Modules of an underwater arm must come apart for repair. This part pulls two of them together and holds them. The datum is the plane where their faces meet.

- Both ends are 85 mm across and may be machined as you choose. One is free for 8.5 mm from the datum, the other for 8.7 mm; then come parts about 90 mm across.
- Pins keep the modules from turning against each other, and wires run through, so neither module may be rotated to tighten the joint.
- The faces must meet firmly before anything else touches.
- An O-ring inside does the sealing; the sea presses the joint shut.
- Bending moment 117 N m.
- The outside should be smooth and level with the 90 mm neighbours.
- Permanent contact with sea water.
- 240 a year.

Since neither module may turn, the collar works like a turnbuckle: 85 × 1 mm threads, right-hand in one half and left-hand in the other. Turning it draws both ends inward at once.

It is 16.6 mm long, which leaves 0.2 mm at one end and 0.4 mm at the other when it sits centred on the datum, so the modules' faces meet first. For that, both threads must catch in nearly the same turn. If the one on the 8.5 mm side leads by a full turn, the collar jams against its neighbour with the faces still 0.6 mm apart. The gaps allow a lead of 0.4 turn on that side or 0.8 turn on the other, 1.2 turns in all, so one start always fits. After tightening, a gap must show at both ends; if the collar touches a neighbour, unscrew it and let the thread on the other side catch one turn earlier. A relief 3.4 mm wide and 0.4 mm larger in diameter lies in the middle, where both threading tools run out.

The outside is a plain 90 mm cylinder, turned by a strap wrench, with no slots to catch weed or line. The wall is 2.3 mm at the relief. There 117 N m gives 117 000 / (π × 43.9² × 2.3) = 8.4 MPa, to which the tightening adds.

6061-T6, turned from bar or thick tube and anodised, matches its neighbours' metal, so the pair makes no galvanic cell. Sea water reaches the threads, and aluminium seizes on aluminium there, so they go together with PTFE paste and come apart again.

The model, in build123d:

```python
"""Collar large. The modules' faces meet at Z = 0. Right-hand thread toward -Z, the side that is free for 8.5 mm, left-hand toward +Z, free for 8.7:
it draws both together, and a strap wrench turns it."""

import math
from dataclasses import dataclass
from build123d import *

@dataclass(frozen=True)
class Size:
    """One of the two sizes of joint. Diameters are named for the small one and grow with the radius."""
    name: str
    radius: float
    back: float  # closed end of the drum, from the middle of the tube
    hub: float  # the hub's face, from the middle of the tube
    gear: tuple  # strain-wave set: catalogue size, ratio, grams of its three parts
    gear_back: float  # the rigid ring's rear face, from the hub's face
    ring_width: float
    cup_d: float
    boss_d: float
    boss_bore: float
    cup_screws: tuple  # count, pitch circle
    ring_circle: float
    keys: int
    hub_circle: float
    pilot_d: float
    tunnel: float  # the cable tunnel's angle from the neck
    bus: float  # the bundle of wires that passes the joint

    @property
    def rib(self):  # the shoulder on which the drive case rests, from the hub's face
        return self.gear_back + 3

    def d(self, small):
        return small + 2 * (self.radius - 40)

    @property
    def offset(self):  # a bend axis lies beside the tube
        return self.radius + 1

    @property
    def neck(self):  # from a bend axis to the shoulder of its neck
        return self.radius + 4

    @property
    def bend(self):  # the bundle's least radius
        return 3 * self.bus

    @property
    def tunnel_d(self):
        return self.bus + 1


LARGE = Size("large", 45, 44, 33, (20, 160, 112, 30, 98), 31.5, 7.5, 50.7, 32, 16, (8, 24), 62, 6, 44, 31, 40, 4)
CHAMFER = 0.4
COLLAR = 17
COLLAR_THREAD = 75
RELIEF = 1.7
COLLAR_FLOAT = 0.2
COLLAR_END = COLLAR / 2 - COLLAR_FLOAT  # the mating faces meet before the collar meets a shoulder


def steps(z, *rows):
    """(diameter, up to z) rows from z on, as (radius, z) points. A pair of diameters makes a cone."""
    points = []
    for d, end in rows:
        first, last = d if isinstance(d, tuple) else (d, d)
        points += [p for p in ((first / 2, z), (last / 2, end)) if not points or math.dist(p, points[-1]) > 1e-6]
        z = end
    return points


def broken(points, way, most=CHAMFER):
    """An outside (way 1) or a bore (way -1) with a chamfer on each edge that leads in from either end."""
    line = [(-1000, points[0][1]), *((way * r, z) for r, z in points), (-1000, points[-1][1])]
    out = []
    for k, (s, z) in enumerate(line[1:-1], 1):
        corner = [(s, z)]
        for side, passed in ((-1, line[:k]), (1, line[k + 1:])):
            (s0, z0), (s1, z1) = line[k + side], line[k - side]
            if s and abs(z0 - z) < 1e-6 and s > max(p[0] for p in passed) + 0.1 and abs(z1 - z) > 0.1 + 4 * abs(s1 - s):
                c = min(most, (s - s0) * 0.6, abs(z1 - z) / 3)
                corner = [(s - c, z), (s + (s1 - s) * c / abs(z1 - z), z - side * c)][::-side]
        out += corner
    return [(way * s, z) for s, z in out]


def section(outside, inside=None, most=CHAMFER):
    """Half the section of a turned piece. Without an outside, the room of a bore."""
    outer = broken(outside, 1, most) if outside else [p for p in broken(inside, -1) if p[0]]
    inner = broken(inside, -1, most) if outside and inside else [(0, outer[0][1]), (0, outer[-1][1])]
    with BuildSketch(Plane.XZ) as half:
        with BuildLine():
            Polyline(*outer, *inner[::-1], close=True)
        make_face()
    return half.sketch


def turned(outside, inside=None):
    with BuildPart() as piece:
        revolve(section(outside, inside), Axis.Z)
    return piece.part


def collar_outline(size):
    thread = size.d(COLLAR_THREAD)
    return steps(-COLLAR_END, (size.d(80), COLLAR_END)), steps(-COLLAR_END, (thread, -RELIEF), (thread + 0.4, RELIEF), (thread, COLLAR_END))


size = LARGE

result = turned(*collar_outline(size))
```
